- Gives a 365 g robot car its grip on tables and hard floors, in both driving directions.
- Outside diameter 66 mm, which sets the car's speed.
- It goes on a rigid plastic rim. Measured from the mid-plane: seats 50 mm in diameter from 8.6 to 11.4 mm on each side, then lips 53.5 mm in diameter out to 12.8 mm. Between the seats the rim drops to 46.6 mm.
- Beside the wheel, the car's deck edge is 16 mm inboard of the mid-plane. From 33 mm ahead of the axle the deck is wider and reaches to 5 mm inboard of the mid-plane, with its corner rounded to a radius of 3.5 mm and its underside 11.5 mm above the axle. Don't touch either edge.
- Fitted by hand, without glue, and it must not creep off.
- Load 1.5 N running and 16 N for a moment when the car is pressed down. Drive force up to 1.8 N, and about 3 N for a moment in a sudden reversal.
- Annual need: 10,000.

Natural rubber grips hard floors and stretches enough to be fitted by hand: the beads have to pass from 48.9 mm over the 53.5 mm lips, a stretch of 9%. It is pressed and vulcanised round a mandrel and then stripped off by stretching too. The mandrel is 60.2 mm across where it forms the hollow, so the beads stretch by 23% there, which natural rubber also takes.

Beads and sidewall feet are moulded about 2% under the rim's size, so their own tension holds them on the seats and over the lips without glue.

The tyre is hollow. A 2 mm wall under the tread spans between sidewalls up to 3.7 mm thick, which keep it in shape under load. At 27 mm wide it stays 2.5 mm from the deck beside it, and its crowned tread passes 2.6 mm from the wider deck ahead.

The tread is crowned by 1.5 mm, so the middle touches first and the tyre scrubs less when the car spins. Its blocks stand 0.9 mm high in 24 rows, chevrons in the middle and rectangular blocks at the shoulders. A low ridge runs round the centre.

CAD program (CadQuery, mm):

```python
"""Tyre."""

import math
import cadquery as cq

SIDES = (1, -1)
TYRE_D = 66
TYRE_W = 27
TREAD_ROWS = 24
TREAD_DEPTH = 0.9
TREAD_HALF = 12
CROWN_DROP = 1.5
CHEVRON_BLOCK = [(-3, 0.9), (7.5, 0.9), (11, 5.6), (0.8, 5.6)]  # degrees round the tyre, mm from its middle
SHOULDER_BLOCK = [(0, 6.9), (10.5, 6.9), (10.5, 12.4), (0, 12.4)]
SEAM_W, SEAM_H = 0.6, 0.4  # the ridge round the middle of the tread
TYRE_WALL = 2
RIM_HALF = 12.8
LIP_R = 26.75
LIP_T = 1.4
SEAT_R = 25
BEAD_STRETCH = 0.55  # beads and sidewalls are moulded 2% small


def turned(section):
    """A closed section in r and z, turned about z."""
    return section.close().revolve(360, (0, 0, 0), (0, 1, 0))


r, half, bead = TYRE_D / 2, TYRE_W / 2, SEAT_R - BEAD_STRETCH
lip, lip_z = LIP_R - BEAD_STRETCH, RIM_HALF - LIP_T - 0.1
floor, shoulder = r - TREAD_DEPTH, r - TREAD_DEPTH - CROWN_DROP
inner, inner_z = shoulder - TYRE_WALL + 0.3, TREAD_HALF - 2.2

blocks = cq.Workplane("YZ").workplane(offset=SEAT_R + 3)
for block in (CHEVRON_BLOCK, SHOULDER_BLOCK):
    for s in SIDES:
        blocks = blocks.polyline([(r * math.radians(a - 5), s * z) for a, z in block[::s]]).close()
blocks = blocks.extrude(r - SEAT_R)
rows = cq.Workplane("XY")
for i in range(TREAD_ROWS):
    rows = rows.add(blocks.rotate((0, 0, 0), (0, 0, 1), 5 + i * 360 / TREAD_ROWS).solids())

tread = turned(
    cq.Workplane("XZ")
    .moveTo(r - CROWN_DROP, -TREAD_HALF)
    .threePointArc((r, 0), (r - CROWN_DROP, TREAD_HALF))
    .lineTo(shoulder - 0.5, TREAD_HALF + 0.3)
    .lineTo(floor - 1, 0)
    .lineTo(shoulder - 0.5, -TREAD_HALF - 0.3)
).intersect(rows)

tyre = turned(
    cq.Workplane("XZ")
    .moveTo(shoulder, -TREAD_HALF)
    .threePointArc((floor, 0), (shoulder, TREAD_HALF))
    .threePointArc((LIP_R + 1.9, half), (lip, RIM_HALF))
    .lineTo(lip, lip_z)
    .lineTo(bead, lip_z)
    .lineTo(bead, TREAD_HALF - 2.4)
    .lineTo(inner, inner_z)
    .threePointArc((floor - TYRE_WALL, 0), (inner, -inner_z))
    .lineTo(bead, 2.4 - TREAD_HALF)
    .lineTo(bead, -lip_z)
    .lineTo(lip, -lip_z)
    .lineTo(lip, -RIM_HALF)
    .threePointArc((LIP_R + 1.9, -half), (shoulder, -TREAD_HALF))
)

seam = turned(
    cq.Workplane("XZ").polyline([
        (floor - 0.2, -SEAM_W / 2),
        (floor + SEAM_H, -SEAM_W / 4),
        (floor + SEAM_H, SEAM_W / 4),
        (floor - 0.2, SEAM_W / 2),
    ])
)

result = tyre.union(tread).union(seam)
```
